Six retainers a year are needed for the hinge rods of a drone's wings, two on each craft. The rod is plain stainless wire, 2 mm in diameter, with a head at its far end. Its near end stands 4.6 mm out of a fixed lug, 8 mm across, whose outer face is the datum. The retainer sits against that face, keeps the rod from sliding out, and holds a pull of about 8 N under vibration from the fan. It must come off with a hand tool when a wing is changed, and leave the rod unharmed enough to be drawn back through 2.1 mm bearings.

A plain wire that has to be released again calls for a clamped ring rather than glue or a bent end. An M2 set screw from the side does it, with a flat point that marks the wire little, so the ring must hold a thread that survives repeated use. That rules out nylon; aluminium 6061-T6 holds it at about 0.5 g, a third of steel's mass. The fan's vibration can work so short a screw loose, so it goes in with a little medium threadlocker on its thread, renewed at each wing change; a hex key still frees it.

The bore is 2.1 mm, and the outside 8 mm, the same as the lug. That leaves a wall of nearly 3 mm: about seven turns of thread, and room for a 3 mm screw to end flush. At 4 mm long, the ring leaves 0.6 mm of rod showing, so one can see that it is fully through.

The ring is turned and drilled from bar, then cross-drilled and tapped in a jig. Edges and bore mouths are chamfered 0.3 mm.

The model, in CadQuery:

```python
"""Collar. Keeps a hinge rod in its lugs."""

import cadquery as cq

COLLAR_D, COLLAR_L, COLLAR_BORE = 8, 4, 2.1

d = COLLAR_D
length = COLLAR_L
bore = COLLAR_BORE

collar = (
    cq.Workplane("XY")
    .circle(d / 2)
    .circle(bore / 2)
    .extrude(length)
    .edges("%CIRCLE")
    .chamfer(0.3)
)
screw = cq.Workplane("YZ", origin=(0, 0, length / 2)).circle(2 / 2).extrude(d)  # M2 set screw

result = collar.cut(screw)
```
